- Keeps hands and falling scale away from the place where a carriage's drive pinion meets its rack. It travels with the carriage at up to 80 m/min.
- Datum: the pinion's axis (x along the rack, y toward it) and the carriage's underside (z = 0, down negative).
- Pinion and clamp ring: 72 mm across at most; the shaft ends at z -45. The axis can be set 0.5 mm either way in y.
- Carriage: opening of 110 mm round the shaft, M6 threads at x ±63, y -25.
- Rack: tooth tips at y 30, top at z -21. It lies on a pad whose edge is at y 22, top at z -45.
- Rail beyond the rack: from y 73.
- Bed decks: z -77; two level pads on them, which the guard passes over, rise to z -57. An oil nozzle hangs at x 85.
- No working load.
- 120 a year.

Pinion, rack and pad leave only a few millimetres between them, so the guard is milled from a block of 6061, where each gap can be cut directly. At 120 a year a mould would not pay, and in aluminium it weighs about 1 kg.

- **Pocket:** 78 mm across and 47 mm deep. It leaves 3 mm round the clamp ring, at least 2.5 mm once the mesh is set, and 2 mm under the shaft. A 3 mm floor closes it from below, nearly up to the pad.
- **Rebate:** beyond y 20 only an 18 mm roof remains. It covers the rack with 3 mm of air, and the deep part passes the pad's edge by about 2 mm.
- **Length, 144 mm:** it takes in the carriage's threads at x ±63, with 9 mm beyond each. The ends still clear the oil nozzle.
- **Counterbores:** 30 mm deep from below, so that short screws do and no head hangs toward the decks.

The part in CadQuery (millimetres):

```python
"""Pinion guard. Hangs under the carriage round the feed pinion; the rack runs through its rebate."""

import cadquery as cq

CLEAR = {3: 3.4, 4: 4.5, 5: 5.5, 6: 6.6, 8: 9, 10: 11, 12: 13.5, 16: 17.5}  # ISO 273 medium
SINK = {5: 9.5, 6: 11, 8: 15, 10: 18, 12: 20}  # counterbores for ISO 4762
GUARD_L, GUARD_Y, GUARD_H, GUARD_POCKET, GUARD_REBATE, GUARD_GRIP = 144, (-45, 68), 50, (78, 47), (20, 18), 20  # round the feed pinion

GUARD_HOLES = [(-(GUARD_L - 18) / 2, -25), ((GUARD_L - 18) / 2, -25)]

(pocket, deep), (side, roof) = GUARD_POCKET, GUARD_REBATE

rebate = cq.Workplane("XY", origin=(0, side, -GUARD_H)).box(
    GUARD_L, GUARD_Y[1] - side, GUARD_H - roof, centered=(True, False, False)
)

guard = (
    cq.Workplane("XY", origin=(0, GUARD_Y[0], -GUARD_H))
    .box(GUARD_L, GUARD_Y[1] - GUARD_Y[0], GUARD_H, centered=(True, False, False))
    .copyWorkplane(cq.Workplane("XY"))
    .circle(pocket / 2)
    .cutBlind(-deep)
    .cut(rebate)
)

# Clearance holes, with counterbores below the grip.
guard = (
    guard.copyWorkplane(cq.Workplane("XY"))
    .pushPoints(GUARD_HOLES)
    .circle(CLEAR[6] / 2)
    .cutThruAll()
    .copyWorkplane(cq.Workplane("XY", origin=(0, 0, -GUARD_H)))
    .pushPoints(GUARD_HOLES)
    .circle(SINK[6] / 2)
    .cutBlind(GUARD_H - GUARD_GRIP)
)

result = guard
```
